This is the first gear on the motor of a small drive wheel. The motor gives 4 mN m at about 4,600 rpm, and 20 mN m when stalled. Its shaft is 2 mm in diameter with a flat 0.4 mm deep.

The mating gear is nylon: module 0.5, 44 teeth, 20° pressure angle, profile shift -0.25, 4.2 mm wide, on a centre distance of 14 mm. Measured along the shaft from that gear's near face, there is free room from -0.8 to 5.1 mm. The gears run in a closed, greased case, both ways, indoors. The part must hold on the shaft without a screw or glue. We need 200,000 a year, two for each product.

A centre distance of 14 mm and a 44-tooth mate leave 12 teeth. So few teeth come out thin at the root, so I shift the profile by +0.25, which the mate's -0.25 balances. Tip diameter becomes 7.25 mm and root diameter 5.

At stall the tooth carries 20 / 3 = 6.7 N. Over 4.2 mm of face, with a form factor of about 0.3, that is 6.7 / (4.2 × 0.5 × 0.3) = 11 MPa. Plastic is enough; acetal runs well against nylon, and at 200,000 a year moulding gives finished teeth without cutting.

The bore is 1.94 mm with a matching flat. The 0.06 mm of interference holds it on the shaft, the flat takes the torque, and 1.5 mm of wall remains under the teeth. A length of 5 mm covers the mate's 4.2 with some to spare at each side.

CAD program (CadQuery, mm):

```python
"""Wheel pinion. z = 0 is its end toward the motor, which lies 0.4 mm before the mating gear's near face."""

import math
import cadquery as cq

PINION_TIGHT, FLAT = 0.06, 0.4  # a pinion's fit on its motor's shaft, and the depth of that shaft's flat
WHEEL_STAGES = ((0.5, 12, 44), (0.6, 12, 48), (0.6, 14, 54))  # module, pinion, wheel: 56.6 to 1
GEAR_W = 4.2
GEAR_L = 9
SHIFT = 0.25
BACKLASH = 0.12


def polar(radius, angle):
    return radius * math.cos(math.radians(angle)), radius * math.sin(math.radians(angle))


def gear(module, teeth, shift, turn=0):
    """Involute spur teeth of 20 degrees; at turn 0 a tooth points along x."""
    pressure, pitch_r = math.radians(20), module * teeth / 2
    base_r, tip_r, root_r = pitch_r * math.cos(pressure), pitch_r + module * (1 + shift), pitch_r - module * (1.25 - shift)
    start_r = max(base_r, root_r)
    middle_r = (start_r + tip_r) / 2

    def half(r):
        roll = math.acos(base_r / max(r, base_r))
        return math.degrees((math.pi / 2 + 2 * shift * math.tan(pressure) - BACKLASH) / teeth + math.tan(pressure) - pressure - math.tan(roll) + roll)

    step = 360 / teeth
    outline = cq.Workplane("XY").moveTo(*polar(root_r, turn - half(root_r)))
    for middle in (turn + k * step for k in range(teeth)):
        if start_r > root_r:
            outline = outline.lineTo(*polar(start_r, middle - half(start_r)))
        outline = (
            outline.threePointArc(polar(middle_r, middle - half(middle_r)), polar(tip_r, middle - half(tip_r)))
            .lineTo(*polar(tip_r, middle + half(tip_r)))
            .threePointArc(polar(middle_r, middle + half(middle_r)), polar(start_r, middle + half(start_r)))
        )
        if start_r > root_r:
            outline = outline.lineTo(*polar(root_r, middle + half(root_r)))
        outline = outline.lineTo(*polar(root_r, middle + step - half(root_r)))
    return outline.close()


def flatted(diameter):
    radius = diameter / 2
    x = radius - FLAT
    y = math.sqrt(radius**2 - x**2)
    return cq.Workplane("XY").moveTo(x, y).threePointArc((-radius, 0), (x, -y)).close()


def pinion(module, teeth, shaft_d):
    bore = flatted(shaft_d - PINION_TIGHT).extrude(GEAR_L)
    return gear(module, teeth, SHIFT).extrude(GEAR_W + 0.8).cut(bore)


result = pinion(*WHEEL_STAGES[0][:2], 2)
```
